A mower's deck has a notch at each front corner into which a wheel motor sinks; this wall shuts the notch off from the spinning cutter. Measured from the crankshaft (x sideways, y rearward), the notch's inner edge lies at x = 213 from y = -320 to -199. Its rear edge then slants 17° rearward on its way out. The skirt's inner face is at x = 286, with a 4 mm inside bend under the plate, and its lower edge is 90 below the plate. Blades sweep a radius of 275. The motor, 105 across, reaches in to x = 218. The wall must stop stones, let dirt fall out below and be welded in place. Left and right notches are mirror images; 800 are needed a year.

Three sides are enough, because the skirt makes the fourth and the bottom has to stay open. I fold one strip of 2 mm S235, laser-cut, with two bends of 4 mm inside radius. It stands 2 mm back from the notch's edge, which leaves a land of plate for the weld. Its outer face is then at x = 211, 7 mm from the motor. The corner nearest the crankshaft is at a radius of about 288, some 13 mm outside the blades.

The wall is 90 high, as deep as the skirt. Its ends are nicked at the corner to pass the deck's bend. The front end stops 0.4 mm short of the skirt; the rear one, cut square to its slant, comes within 0.1 mm at one edge. If that side is folded a little long, the wall sits as much further in, which the 13 mm at the blades allows. I nick both the upper and the lower corners, so the piece is the same either way up. Turned over, it fits the other side, and one blank serves all 800.

CAD program (OpenSCAD, mm):

```openscad
// Motor well. Three walls round the notch, well outside the blades' circle. Origin on its back at half its height, abreast of the crankshaft; x runs rearward, y along the height and z toward the skirt.

$fn = 96;

DECK_T = 4;
DECK_BEND_R = 4;
DECK_W = 580;
SKIRT = 94;
// the front motors and their leads sink into it at the highest cut
NOTCH_X = 213;
NOTCH_FRONT = -320;
NOTCH_REAR = -199;
NOTCH_SLANT = 17;
// a welded wall shuts each notch off from the cutter; dirt falls out below
WALL_T = 2;
WELL_LAND = 2;
INSIDE_SKIRT = DECK_W / 2 - DECK_T;
WALL_H = SKIRT - DECK_T;

WELL_X = NOTCH_X - WELL_LAND - WALL_T;

mid = WALL_T / 2;
off = WELL_LAND + WALL_T / 2;
reach = INSIDE_SKIRT - WELL_X - 0.4;
ahead = NOTCH_FRONT - off;
behind = NOTCH_REAR + off / cos(NOTCH_SLANT) - off * tan(NOTCH_SLANT);

function heading(a, b) = atan2(b.y - a.y, b.x - a.x);
function right_of(angle) = [sin(angle), -cos(angle)];

// An arc round a left bend, between the headings before and after it.
function bend(corner, before, after, middle_r, r) =
    let (
        centre = corner - (right_of(before) + right_of(after)) * middle_r / (1 + cos(after - before)),
        steps = $fn / 4
    )
    [for (i = [0 : steps]) centre + r * right_of(before + (after - before) * i / steps)];

// One face of the sheet, at a distance to the right of its middle line.
function face(line, middle_r, distance) =
    let (
        last = len(line) - 1,
        ways = [for (i = [0 : last - 1]) heading(line[i], line[i + 1])]
    )
    concat(
        [line[0] + distance * right_of(ways[0])],
        [for (i = [1 : last - 1])
            each bend(line[i], ways[i - 1], ways[i], middle_r, middle_r + distance)],
        [line[last] + distance * right_of(ways[last - 1])]
    );

// The section of a sheet that follows a middle line with left bends, with that inside radius at each bend.
module bent(line, thickness, radius) {
    middle_r = radius + thickness / 2;
    right = face(line, middle_r, thickness / 2);
    left = face(line, middle_r, -thickness / 2);
    polygon(concat(right, [for (i = [len(left) - 1 : -1 : 0]) left[i]]));
}

// An upright wall along a middle line, as deep as the skirts. It lies on its back here; its ends are nicked for the deck's bend at both edges.
module wall_under_deck(line, radius) {
    last = len(line) - 1;
    rotate([90, 0, 0])
        difference() {
            linear_extrude(height = WALL_H, center = true)
                bent(line, WALL_T, radius);
            for (end = [[line[0], line[1]], [line[last], line[last - 1]]])
                for (edge = [-1, 1])
                    translate([end[0].x, end[0].y, edge * WALL_H / 2])
                        rotate([0, 0, heading(end[1], end[0])])
                            rotate([90, 0, 0])
                                cylinder(r = 1.5 * DECK_BEND_R, h = 2 * WALL_T, center = true, $fn = 4);
        }
}

wall_under_deck(
    [
        [ahead, reach],
        [ahead, mid],
        [behind, mid],
        [behind + (reach - mid) * tan(NOTCH_SLANT), reach]
    ],
    2 * WALL_T
);
```
